A small camera drone has an opening across its nose, between top shell and hull. This part fills it, holds two headlamps and lets in cooling air. Datum: centre line, y to the rear, z up from the floor; mm.

- Meet the shell's edge at z 37 (y -64.05 in the middle, -62.95 at x ±14.3, -57.45 at x ±22.2) and the hull's edge at z 27 (y -58.9, -58.2 at x ±13, -54.6 at x ±20.6). Behind these points both edges run toward x ±24.9, y -42.6. Both walls are about 1.1 thick.
- Stay ahead of two shell ribs at y -54.4, from x ±19.4 to ±22.5.
- Hold two 3 mm LEDs facing forward at x ±17, z 34.4; flanges 3.8 across and 1 thick, their backs at y -55.6.
- A light strip under the shell has its top at z 35.2, its front edge at y -55.5 and ends at x ±12. Keep the part in the shell while that lies open.
- Dry outdoor use; 200,000 a year.

The part must close a curved gap, stay put without screws and let air through. At this volume I mould it in ABS with a wall of about 1.1 mm (0.9 to 1.3), pulled straight forward, so that vents and lamp holes need no slides.

The face runs from the hull's edge out to a knee at z 32, then up to the shell's edge. A lip 18 mm wide stands 1.2 mm up behind the shell, and one 9 mm wide hangs 1.2 mm down behind the hull. The two edges therefore trap the band from the front.

Two ribs at x ±7.4 reach 1.5 mm over the light strip, with 0.2 mm of air, and hold the band while the shell is open. They stand between vents.

Eight vents of 2.7 x 2.3 mm sit in a row under the top edge. Each lamp passes a 3.1 mm hole, and its flange seats on the back of a 5.2 mm boss, where glue holds it. A recess 0.3 mm deep frames each lamp.

CAD program (build123d, mm):

```python
"""Nose band."""

from math import radians, tan
from build123d import *

WALL = 1.1  # nominal
DRAFT = 1.5  # on walls, degrees
FINE_DRAFT = 0.6  # on ribs, bosses and bores, degrees
SIDES = {"left": 1, "right": -1}
SEAM = 27  # between top shell and hull
NOSE = [(0, -64.3), (14.4, -63.2), (22.4, -57.6)]  # the shell's outline at z 27; its draft takes off 0.25 by z 37
FLANK = [(24.9, -42.6), (21.1, -36.8), (21.7, 2.8), (26.6, 12.4), (24, 52.8), (16.4, 69), (0, 70)]
CORNER = 2
BAND_TOP = 37
BAND_KNEE = 32
BAND_BACK = -54.5
KNEE = [(0, -64.1), (13.5, -63), (19.6, -57.6)]
CHIN = [(0, -58.9), (13, -58.2), (20.6, -54.6)]
VENTS = (8, 3.7, 2.7, 2.3)  # count, pitch, width, height
BAND_LIPS = [(18, -62.4), (9, -57)]  # width and front face, above and below
BAND_CATCH = 1.5  # of its two ribs over the nose strip, which keeps it in the open shell
LAMP = (17, -55.6, 34.4)  # behind its flange
LAMP_D = 3
STRIP_Z = 34.4
STRIP_THICK = 0.8
STRIP_TOP = STRIP_Z + STRIP_THICK
NOSE_STRIP = (24, 13.5, -48.75)


def pair(*shapes):
    """The shapes of the left side and their mirror images."""
    return [*shapes, *(shape.mirror(Plane.YZ) for shape in shapes)]


def outline(half, inset=0.0, corner=CORNER):
    """A symmetric outline. An end that lies on the centre line is an arc, any other is straight."""
    flank = [point for point in half if point[0]]
    with BuildSketch() as sketch:
        with BuildLine():
            for side in SIDES.values():
                Polyline([(side * x, y) for x, y in flank])
            for middle, (x, y) in ((half[0], flank[0]), (half[-1], flank[-1])):
                if middle[0]:
                    Line((-x, y), (x, y))
                else:
                    ThreePointArc((-x, y), middle, (x, y))
        make_face()
        if inset:
            offset(amount=-inset, kind=Kind.INTERSECTION)
        if corner:
            fillet(sketch.vertices(), corner)
    return sketch.sketch


def rectangle(x, y, corner=0.0):
    """A rectangle from x[0] to x[1] and y[0] to y[1]."""
    with BuildSketch() as sketch:
        with Locations((sum(x) / 2, sum(y) / 2)):
            Rectangle(abs(x[1] - x[0]), abs(y[1] - y[0]))
        if corner:
            fillet(sketch.vertices(), corner)
    return sketch.sketch


def about(size, middle=0.0):
    return middle - size / 2, middle + size / 2


def prism(sketch, start, end, angle=DRAFT, edge=0.0, bevel=0.0):
    """The sketch drawn from one height to another; it narrows by the draft angle, and its far edge is rounded or bevelled."""
    way = 1 if end > start else -1
    with BuildPart() as solid:
        extrude(Plane.XY.offset(start) * sketch, abs(end - start), dir=(0, 0, way))
        if angle:
            draft(solid.faces().filter_by(Plane.XY, reverse=True), Plane((0, 0, start), z_dir=(0, 0, way)), angle)
        if edge:
            fillet(solid.edges().group_by(Axis.Z)[-(way > 0)], edge)
        if bevel:
            chamfer(solid.edges().group_by(Axis.Z)[-(way > 0)], bevel)
    return solid.part


def block(x, y, z, angle=0.0):
    """A box or rib; with an angle it narrows from z[0] to z[1]."""
    return prism(rectangle(x, y), *z, angle)


def pin(d, start, end, at=(0, 0), angle=FINE_DRAFT):
    """A round boss or core pin that is d across at its start and narrows toward its end."""
    with BuildPart() as solid:
        with BuildSketch(Plane.XZ):
            Polygon((0, start), (d / 2, start), (d / 2 - abs(end - start) * tan(radians(angle)), end), (0, end), align=None)
        revolve(axis=Axis.Z)
    return Pos(at) * solid.part


def band_body(inset=0.0):
    levels = ((CHIN, SEAM, 1.4 * inset), (KNEE, BAND_KNEE, 1.2 * inset), (NOSE, BAND_TOP, inset + 0.25))
    with BuildPart() as solid:
        loft([Plane.XY.offset(z) * outline(half + FLANK[:1], step, 0) for half, z, step in levels], ruled=True)
    return solid.part


def lamp_recess():
    with BuildSketch() as eye:
        Polygon((14.9, BAND_TOP - 0.5), (14.9, BAND_KNEE + 0.4), (18.2, BAND_KNEE + 0.4), (21, BAND_TOP - 0.5), align=None)
    return Plane.XZ * prism(eye.sketch, 56, 66, 0) - Pos(0, 0.3, 0) * band_body()


count, pitch, width, height = VENTS
x, y, z = LAMP
with BuildPart() as band:
    add(band_body())
    add(band_body(WALL), mode=Mode.SUBTRACT)
    # lamp sockets, and the lips that lie behind shell and hull
    add([Plane.XZ * pin(LAMP_D + 2.2, -y + 1, 64, (side * x, z), 0) & band_body(WALL / 2) for side in SIDES.values()])
    for (wide, front), edge, way in zip(BAND_LIPS, (BAND_TOP, SEAM), (1, -1)):
        add(block(about(wide), (-70, front + WALL), (edge - way * WALL, edge)) & band_body(WALL / 2))
        add(block(about(wide), (front, front + WALL), (edge, edge + way * 1.2)))
    split(bisect_by=Plane.XZ.offset(-BAND_BACK), keep=Keep.TOP)
    # two ribs that reach over the nose strip
    ribs = Plane.XZ * block(about(1.3, 2 * pitch), (STRIP_TOP + 0.1, BAND_TOP - 0.2), (64, NOSE_STRIP[1] / 2 - NOSE_STRIP[2] - BAND_CATCH), FINE_DRAFT)
    add(pair(ribs & band_body(0.2)))
    # vents, lamp holes and the pointed recesses round them
    with BuildSketch(Plane.XZ.offset(60)):
        with Locations((0, BAND_TOP - WALL - height / 2)):
            with GridLocations(pitch, 0, count, 1):
                Rectangle(width, height)
    extrude(amount=5, mode=Mode.SUBTRACT)
    add([Plane.XZ * pin(LAMP_D + 0.1, 55, 66, (side * x, z), 0) for side in SIDES.values()], mode=Mode.SUBTRACT)
    add(pair(lamp_recess()), mode=Mode.SUBTRACT)

result = band.part
```
